A firefighting robot needs a cover over its pipework that also carries a 3 kg control box. 40 a year.

Datum: deck top, centreline, rear fixing pair; x forward.
- Deck threads: M5 at x 0, 210, 480, y ±191.
- Pipework: up to 156 high; its last bolt ends at x 503.
- Bonnet: starts at x 520.
- Box: foot x 151 to 379, y ±143, 177 above the deck on a 2 mm gasket; six M5 at x 163, 367, y 0, ±110. It needs a flat seat and threads.
- Circuit boards in the box: M3 at x 215, 315, y 8, 78 and x 220, 310, y -8, -78.
- Connectors through the box floor: 25 mm at (300, 100), (210, -100); 16 mm at (332, 108), (250, -108), (285, -108), (320, -108). A 16 mm vent plug at (210, 105).
- Hose and leads: 120 × 34 opening each side, x 260, 58 up.
- Rack feet: x 64 to 156, from y ±181 outward, 10 high.
- Separate end caps; the rear one leans forward 79 over the top 47.
- Heat and spray; one person lifts it.

One sheet folded into a hat section covers the pipes and makes the box's seat, with six bends on standard press tools. At 40 a year a drawing die would never pay.

In 2 mm 5052 it weighs about 2 kg; steel would be nearly three times that, high on the robot and awkward to lift. It is powder-coated after its end caps are welded on.

The roof is flat for almost 288 mm, just wider than the box's 286 mm foot. Its underside clears the pipework by about 17 mm. Bevelled shoulders lead down to walls 360 mm apart, and 20 mm feet take the deck screws.

Two-millimetre sheet is too thin to tap, so the roof has holes for clinch nuts and standoffs. Connector holes have 0.5 mm of play. The feet and the lowest 16 mm of wall are notched for 100 mm round each rack foot. Six small slots in each shoulder let warm air out.

The model, in build123d:

```python
"""Hood. x = 0 lies 435 ahead of the brief's datum, and z = 0 lies 432 below it."""

from functools import cache
from math import acos, atan2, cos, degrees, dist, radians, sin, tan
from build123d import *

UP = (0, 0, 1)
DOWN = (0, 0, -1)
FORE = (1, 0, 0)
LEFT = (0, 1, 0)
SIDES = (1, -1)  # left, right
CUT = Mode.SUBTRACT
CLEAR = {4: 4.5, 5: 5.5, 6: 6.6, 8: 9, 10: 11, 12: 13, 16: 18}
CLINCH_HOLE = {3: 5.4, 4: 5.4, 5: 6.4, 6: 8.7}
GASKET_T = 2
RIM_Z = 416
RIM_T = 10
GLAND_D = 16
SOCKET_D = 25
MAIN_BOARD, BOARD_Y = (110, 80), 43
MONITOR_BOARD = (100, 80)
BOARD_INSET = 5
DECK_T = 4
DECK_LOW = RIM_Z + RIM_T + GASKET_T
DECK_Z = DECK_LOW + DECK_T
HOOD_T, HOOD_Y, HOOD_TOP, HOOD_SHOULDER, HOOD_CROWN = 2, 180, 607, 585, 145
HOOD_REAR, HOOD_BROW, HOOD_KNEE, HOOD_STEP = -491, -412, 560, 84
HOOD_SCREW_Y = 191
HOOD_SCREW_X = (-435, -225, 45)
BOX_X = (-260, -80)
BOX_MID = sum(BOX_X) / 2
BOX_SCREWS = [(x, k * 110) for x in (BOX_X[0] - 12, BOX_X[1] + 12) for k in (-1, 0, 1)]
HOOD_SOCKETS, BOX_VENT, HOOD_SLOT_X, HOOD_SLOT = [(-135, 100), (-225, -100)], (-225, 105), -175, (120, 34)
SMALL_SOCKETS = {"tower": (-103, 108), "valve": (-115, -108), "pressure": (-150, -108), "video": (-185, -108)}  # M12 connectors with 16 mm bodies
HOOP_X = -325
FEED_Z = 490


def at(x, y, z, way=UP, across=None):
    """A place whose z points along way."""
    return Location(Plane((x, y, z), across or (FORE if abs(way[0]) < 0.9 else LEFT), way))


def polar(r, angle):
    return r * cos(radians(angle)), r * sin(radians(angle))


def face_of(edges, plane=Plane.XY):
    face = Face(Wire(edges))
    return plane * (face if face.normal_at().Z > 0 else -face)


def outline(corners, plane=Plane.XY):
    """A sketch through (u, v) or (u, v, corner radius)."""
    ends = []
    for before, (u, v, *r), after in zip([corners[-1], *corners], corners, [*corners[1:], corners[0]]):
        p = Vector(u, v)
        a, b = (Vector(*before[:2]) - p).normalized(), (Vector(*after[:2]) - p).normalized()
        half = radians(a.get_angle(b)) / 2
        ends.append((p + a * (r[0] / tan(half)), p + (a + b).normalized() * (r[0] / sin(half) - r[0]), p + b * (r[0] / tan(half))) if r else (p,))
    edges = []
    for this, following in zip(ends, [*ends[1:], ends[0]]):
        edges += [Edge.make_three_point_arc(*this)] if len(this) == 3 else []
        edges += [Edge.make_line(this[-1], following[0])] if (this[-1] - following[0]).length > 1e-6 else []
    return face_of(edges, plane)


def tangents(circles):
    """For a band laid anticlockwise round (u, v, radius): the angle of each straight's outward normal."""
    return [degrees(atan2(b[1] - a[1], b[0] - a[0]) - acos((a[2] - b[2]) / dist(a[:2], b[:2]))) for a, b in zip(circles, [*circles[1:], circles[0]])]


def wrapped(circles, plane=Plane.XY):
    """The sketch inside that band; a negative radius makes a hollow corner."""
    normals, edges = tangents(circles), []
    on = lambda c, angle: Vector(*c[:2]) + Vector(*polar(c[2], angle))
    for k, c in enumerate(circles):
        a, b = normals[k - 1], normals[k]
        sweep = (b - a) % 360 - (360 if c[2] < 0 else 0)
        edges += [Edge.make_three_point_arc(on(c, a), on(c, a + sweep / 2), on(c, b)), Edge.make_line(on(c, b), on(circles[(k + 1) % len(circles)], b))]
    return face_of(edges, plane)


def folded(rows, t, r, plane=Plane.XY):
    """Bent sheet. Rows (u, v, w0, w1): the corners of its section, with the metal on the left, and how far each reaches along the bends."""
    points = [Vector(u, v) for u, v, *_ in rows]
    ways = [(b - a).normalized() for a, b in zip(points, points[1:])]
    turns = [0, *(atan2(a.cross(b).Z, a.dot(b)) for a, b in zip(ways, ways[1:])), 0]
    setback = [(r + t * (turn > 0)) * tan(abs(turn) / 2) for turn in turns]
    lift, solids = lambda p, w: p + Vector(0, 0, w), []
    for k, way in enumerate(ways):
        left, a, b = Vector(-way.Y, way.X), points[k] + way * setback[k], points[k + 1] - way * setback[k + 1]
        solids.append(Solid.extrude(Face(Wire.make_polygon([lift(a, rows[k][2]), lift(b, rows[k + 1][2]), lift(b, rows[k + 1][3]), lift(a, rows[k][3])])), left * t))
        if abs(turn := turns[k + 1]) > 1e-6:
            w0, w1 = rows[k + 1][2:]
            edge = Face(Wire.make_polygon([lift(b, w0), lift(b + left * t, w0), lift(b + left * t, w1), lift(b, w1)]))
            solids.append(Solid.revolve(edge, abs(degrees(turn)), Axis(b + left * (r + t if turn > 0 else -r), UP if turn > 0 else DOWN)))
    return solids[0].fuse(*solids[1:]).clean().solid().transform_shape(plane.reverse_transform)


def block(x0, x1, y0, y1, z0, z1, mode=Mode.ADD, r=0):
    """A box in the part being built; r rounds its upright edges."""
    extrude(outline([(x, y, r) if r else (x, y) for x, y in ((x0, y0), (x1, y0), (x1, y1), (x0, y1))], Plane.XY.offset(z0)), z1 - z0, mode=mode)


def drilled(d, depth, *places):
    """Holes that go down from each place."""
    with Locations(*places):
        Cylinder(d / 2, depth, align=(Align.CENTER, Align.CENTER, Align.MAX), mode=CUT)


def slot(length, width, place, depth, mode=CUT):
    """A round-ended slot along the place's x, going down from it."""
    half = (length - width) / 2
    extrude(wrapped([(-half, 0, width / 2), (half, 0, width / 2)], Plane(place)), -depth, mode=mode)


def on_face(points, z, way=UP):
    return [at(x, y, z, way) for x, y in points]


def board_holes(size, x=0, y=0):
    return [(x + u * (size[0] / 2 - BOARD_INSET), y + v * (size[1] / 2 - BOARD_INSET)) for u in SIDES for v in SIDES]


HOOD_SCREWS = [(x, s * HOOD_SCREW_Y) for x in HOOD_SCREW_X for s in SIDES]
BOARD_SCREWS = board_holes(MAIN_BOARD, BOX_MID, BOARD_Y) + board_holes(MONITOR_BOARD, BOX_MID, -BOARD_Y)


def hood_shell(half_rows):
    """A hat section along x from its left half, foot first."""
    return folded(half_rows + [(-y, *rest) for y, *rest in half_rows[::-1]], HOOD_T, HOOD_T, Plane.YZ)


def brow(z):
    """x of the hood's sloping back at this height."""
    return HOOD_BROW + (HOOD_REAR - HOOD_BROW) * (HOOD_TOP - z) / (HOOD_TOP - HOOD_KNEE)


@cache
def make_hood():
    foot, full = DECK_Z + HOOD_T, (HOOD_REAR, HOOD_STEP)
    with BuildPart() as part:
        add(hood_shell([(HOOD_Y + 20, foot, *full), (HOOD_Y, foot, *full), (HOOD_Y, HOOD_KNEE, *full), (HOOD_Y, HOOD_SHOULDER, brow(HOOD_SHOULDER), HOOD_STEP), (HOOD_CROWN, HOOD_TOP, HOOD_BROW, HOOD_STEP - 16)]))
        drilled(CLEAR[5], HOOD_T, *on_face(HOOD_SCREWS, foot))
        drilled(CLINCH_HOLE[5], HOOD_T, *on_face(BOX_SCREWS, HOOD_TOP))
        drilled(CLINCH_HOLE[3], HOOD_T, *on_face(BOARD_SCREWS, HOOD_TOP))
        drilled(SOCKET_D + 0.5, HOOD_T, *on_face(HOOD_SOCKETS, HOOD_TOP))
        drilled(GLAND_D + 0.5, HOOD_T, *on_face([BOX_VENT, *SMALL_SOCKETS.values()], HOOD_TOP))
        for s in SIDES:
            block(HOOP_X - 50, HOOP_X + 50, *sorted((s * (HOOD_Y - 5), s * (HOOD_Y + 20))), DECK_Z, DECK_Z + 16, CUT)  # round the rack's foot
            slot(*HOOD_SLOT, at(HOOD_SLOT_X, s * HOOD_Y, FEED_Z, (0, s, 0)), HOOD_T)  # cooling hose and lamp leads
            rise = Vector(0, s * (HOOD_CROWN - HOOD_Y), HOOD_TOP - HOOD_SHOULDER)
            for x in (-394, -374, -354, 4, 24, 44):
                slot(22, 8, at(x, s * (HOOD_Y + HOOD_CROWN) / 2, (HOOD_TOP + HOOD_SHOULDER) / 2, (0, s * rise.Z, HOOD_Y - HOOD_CROWN), tuple(rise)), HOOD_T)  # vents
    return part.part


result = make_hood()
```
